- A technician's finger pulls this piece to unlatch an SFP+ plug and draw it out, with up to 12.5 N.
- Datum, mm: x from cage stop to nose, z up from the plug's underside.
- Channel under the plug: 7.4 wide, z 0.85 to 2.25, x −11.8 to 0.3. Two lugs in it, x −6.6 to −5.3, leave 5.4 between them; they must stop the tab at home and after 1.7 rearward.
- Latch ramp: 2 wide, 43 degrees, rising rearward through x −7.97, z 1.06, to z 2.45; its back end is at x −9.85.
- Return spring: Ø1.6×4.6, along x from −6.5 at z 1.7, against a fixed post 1.5 wide behind it, which reaches back to x −7.15; 1 to 2.5 N.
- Plug's rear end: x −11.8, top z 10.3.
- Cable: Ø4.4, axis z 6; sleeve Ø5.3 to x −21.5. Its finished end, 11.6×6.4 over all, must pass the tab.
- Room: 14 wide, 65 behind the stop when pulled.
- Indoors, 0–70 °C; 200,000 yearly.

Nylon 6, injection moulded in one piece, is tough enough for thin arms that bend in the hand. The slider is 7.1 × 1.2 mm. Notches 3.0 mm long fit over the 1.3 mm lugs and leave the 1.7 mm stroke. Their shoulders carry 12.5 N at about 6 MPa. One window holds the spring. Another clears the ramp and ends in a bar with a 0.4 mm round edge, which slides up it.

From the slider, two bowed arms rise round the cable. The eye between them is 21 × 10 mm, so the finished cable end passes through edgewise. The arms join in a neck 0.3 mm above a straight cable, so the cable does not drag on the tab.

The ring is 13.75 mm over its outside, which leaves 0.25 mm in the 14 mm lane. A moulding tolerance of 0.1 mm and nylon's growth of about 0.6% in damp air can bring it to 13.93 mm, which still fits. A ring of 13.95 mm would come to 14.13 mm, 0.13 mm too wide. Its 1.25 mm round section leaves an opening of 11.25 mm. It will draw oval under a hard tug. A pad 5 mm wide spreads the finger's load. Pulled, the tab reaches 55 mm behind the stop.

CAD program (CadQuery, mm):

```python
"""Pull tab."""

from math import cos, radians, sin, sqrt, tan
import cadquery as cq

BLOCK_TOP = 10.3
PLAY = 0.1
PIN_Z = -0.25
HUB_R = 1.1
TAIL_X = -9.85
SLIDER_W, SLIDER_T, SLIDER_X, WAIST_W, SIDE_PLAY = 7.1, 1.2, -1.1, 5.1, 0.15
BAR_X = -8.1
BAR_L = 0.9
BAR_R = 0.4
CAM_W = 2
LUG_X, LUG_L, STROKE = -6.6, 1.3, 1.7
RETURN_X = -6.5
RETURN_D = 1.6
RETURN_L = 4.6
LATCH_TOP = PIN_Z + HUB_R
SLIDER_Z = LATCH_TOP + PLAY
CEILING = SLIDER_Z + SLIDER_T + PLAY
CABLE_D, CABLE_Z = 4.4, 6
BOW_X, NECK_X, NECK_T, NECK_TILT, RING_TILT = -12.5, -35, 1, 3, 6
# RING_W + RING_WIRE, the ring's outside, leaves room in the 14 lane for tolerance and growth in damp air
# RING_CORNER is small enough that the neck's edges meet the ring on its front arc, clear of the corners
RING_X, RING_L, RING_W, RING_FRONT_R, RING_CORNER = -40.5, 12, 12.5, 18, 1.5
RING_WIRE = 1.25
PAD_W, PAD_T, PAD_H = 5, 1, 2
ARM_OUTSIDE = [(-16.5, 5.6), (-23, 6.8), (-29.5, 6.4), (-34, 4.8), (-37.5, 3.3), (-39.3, 3.6), (-40.4, 4.6), (-41.7, 5.6)]
EYE_X, EYE_L, EYE_W = -23.5, 21, 10
NECK_Z = CABLE_Z + CABLE_D / 2 + 0.3 + NECK_T / 2
RING_Z = NECK_Z + (NECK_X - RING_X) * tan(radians(NECK_TILT))

# The pull tab seen from the side: slider, rise round the cable, neck
slope_x, slope_z = -cos(radians(NECK_TILT)), sin(radians(NECK_TILT))
neck_low, neck_high = NECK_Z - NECK_T / 2, NECK_Z + NECK_T / 2
band = (
    cq.Workplane("XZ")
    .moveTo(SLIDER_X + 10, SLIDER_Z)
    .lineTo(BOW_X, SLIDER_Z)
    .spline([(NECK_X, neck_low)], tangents=[(-1, 0), (slope_x, slope_z)], includeCurrent=True)
    .lineTo(NECK_X + 30 * slope_x, neck_low + 30 * slope_z)
    .lineTo(NECK_X + 30 * slope_x, neck_high + 30 * slope_z)
    .lineTo(NECK_X, neck_high)
    .spline([(BOW_X, SLIDER_Z + SLIDER_T)], tangents=[(-slope_x, -slope_z), (1, 0)], includeCurrent=True)
    .lineTo(SLIDER_X + 10, SLIDER_Z + SLIDER_T)
    .close()
    .extrude(RING_W, both=True)
)

# Slider, arms and neck: the plan cut from the curved band
plan = (
    cq.Workplane("XY")
    .moveTo(SLIDER_X, 0)
    .lineTo(SLIDER_X, SLIDER_W / 2)
    .lineTo(BOW_X, SLIDER_W / 2)
    .spline(ARM_OUTSIDE, includeCurrent=True)
    .threePointArc((RING_X - 0.3, 3), (RING_X, 0))
    .mirrorX()
    .extrude(BLOCK_TOP + 2)
    .moveTo(EYE_X, 0)
    .ellipse(EYE_L / 2, EYE_W / 2)
    .cutBlind(BLOCK_TOP + 2)
    # Notches on the stop lugs
    .pushPoints([(LUG_X + (LUG_L + STROKE) / 2, side * SLIDER_W / 2) for side in (-1, 1)])
    .rect(LUG_L + STROKE, SLIDER_W - WAIST_W)
    .cutBlind(BLOCK_TOP + 2)
    # Window for the return spring and its post
    .moveTo(BAR_X + BAR_L, 0)
    .rect(RETURN_X + RETURN_L - BAR_X - BAR_L, RETURN_D + 2 * PLAY, centered=(False, True))
    .cutBlind(BLOCK_TOP + 2)
)

# Window for the latch's ramp, with the rounded bar that rides on it
window = (
    cq.Workplane("XZ")
    .moveTo(TAIL_X - 0.6, CEILING)
    .lineTo(TAIL_X - 0.6, LATCH_TOP)
    .lineTo(BAR_X + BAR_L, LATCH_TOP)
    .lineTo(BAR_X + BAR_L, SLIDER_Z)
    .lineTo(BAR_X + BAR_R, SLIDER_Z)
    .tangentArcPoint((BAR_X, SLIDER_Z + BAR_R), relative=False)
    .lineTo(BAR_X, CEILING)
    .close()
    .extrude(CAM_W / 2 + 2 * SIDE_PLAY, both=True)
)

# Ring and finger pad
tilt = radians(RING_TILT)
ring_plane = cq.Plane(origin=(RING_X, 0, RING_Z), xDir=(cos(tilt), 0, -sin(tilt)), normal=(sin(tilt), 0, cos(tilt)))
back_x = RING_W / 2 - RING_L  # centre of the ring's round end
corner_y = RING_W / 2 - RING_CORNER
corner_x = sqrt((RING_FRONT_R - RING_CORNER) ** 2 - corner_y**2) - RING_FRONT_R
# Where the rounded corners run into the front arc
front_x = (corner_x + RING_FRONT_R) * RING_FRONT_R / (RING_FRONT_R - RING_CORNER) - RING_FRONT_R
front_y = corner_y * RING_FRONT_R / (RING_FRONT_R - RING_CORNER)
path = (
    cq.Workplane(ring_plane)
    .moveTo(back_x, -RING_W / 2)
    .lineTo(corner_x, -RING_W / 2)
    .tangentArcPoint((front_x, -front_y), relative=False)
    .tangentArcPoint((0, 0), relative=False)
    .tangentArcPoint((front_x, front_y), relative=False)
    .tangentArcPoint((corner_x, RING_W / 2), relative=False)
    .lineTo(back_x, RING_W / 2)
    .tangentArcPoint((back_x, -RING_W / 2), relative=False)
    .close()
)
wire_plane = cq.Plane(
    origin=ring_plane.toWorldCoords((back_x, -RING_W / 2)), xDir=ring_plane.zDir, normal=ring_plane.xDir
)
ring = cq.Workplane(wire_plane).circle(RING_WIRE / 2).sweep(path, transition="transformed")

pad_outer = RING_W / 2 + PLAY
pad_inner = pad_outer - PAD_T
outer_x = back_x - sqrt(pad_outer**2 - (PAD_W / 2) ** 2)
inner_x = back_x - sqrt(pad_inner**2 - (PAD_W / 2) ** 2)
pad_outline = (
    cq.Workplane(ring_plane)
    .moveTo(outer_x, PAD_W / 2)
    .threePointArc((back_x - pad_outer, 0), (outer_x, -PAD_W / 2))
    .lineTo(inner_x, -PAD_W / 2)
    .threePointArc((back_x - pad_inner, 0), (inner_x, PAD_W / 2))
    .close()
)
pad = cq.Solid.extrudeLinear(cq.Face.makeFromWires(pad_outline.val()), cq.Vector(0, 0, -PAD_H))

result = band.intersect(plan).cut(window).union(ring).union(cq.Workplane(obj=pad))
```
